Someone standing over the valve has to see whether it is open. Design the indicator that turns with the gearbox's output hub, through 90°.

The hub's end is flat and 32 mm across, with two tapped M3 holes 11.2 mm either side of its centre. The line through them lies across the pipe when the valve is shut, and along it when open. Between hub and indicator lies a rubber disc, 38 mm in diameter and 1 mm thick, which must be pressed evenly to keep rain out of the hub. The cover round the hub is a flat-topped dome, 66 mm across and just below the rubber. Its scale is five radial ticks, from 26.5 to 30.5 mm from the centre, spread over 90° from across the pipe (shut) to along it (open). Rain and sun all year; 3,000 needed annually.

A flat 304 stainless plate needs no paint outdoors. It is laser cut from 1.5 mm sheet and tumbled, which needs no tooling at 3,000 a year.

The round part is 38 mm across, to cover the whole rubber disc and press it down. A single triangular nose points at the scale. It lies on the line of the screws, so it points across the pipe when the valve is shut and along it when open. Its tip, rounded to 1 mm, ends about 27 mm from the centre, so it just reaches the ticks and leaves them readable. It stays inside the dome's edge, where it is less likely to catch a sleeve, but there is a gap of about 1.5 mm under the nose that a loose cuff can still get into.

Two 3.4 mm holes, 11.2 mm either side of the centre, take the M3 screws. They are symmetrical, so the plate could be fitted half a turn out, and the fitter has to check it against the scale.

The part in FreeCAD (millimetres):

```python
"""Pointer."""

import FreeCAD as App
import Part
from FreeCAD import Vector

POINTER_D = 38
POINTER_L = 28
POINTER_T = 1.5
POINTER_HOLE = 3.4
POINTER_SCREWS = (-11.2, 11.2)

outline = Part.makePolygon([
    Vector(POINTER_D / 2 - 4, -9, 0),
    Vector(POINTER_L, 0, 0),
    Vector(POINTER_D / 2 - 4, 9, 0),
    Vector(POINTER_D / 2 - 4, -9, 0),
])
tip = Part.Face(outline).extrude(Vector(0, 0, POINTER_T))
tip_edge = max(tip.Edges, key=lambda e: e.CenterOfMass.x)
tip = tip.makeFillet(1, [tip_edge])

pointer = Part.makeCylinder(POINTER_D / 2, POINTER_T).fuse(tip)
for x in POINTER_SCREWS:
    pointer = pointer.cut(Part.makeCylinder(POINTER_HOLE / 2, POINTER_T, Vector(x, 0, 0)))

result = pointer.removeSplitter()
Part.show(result)
```
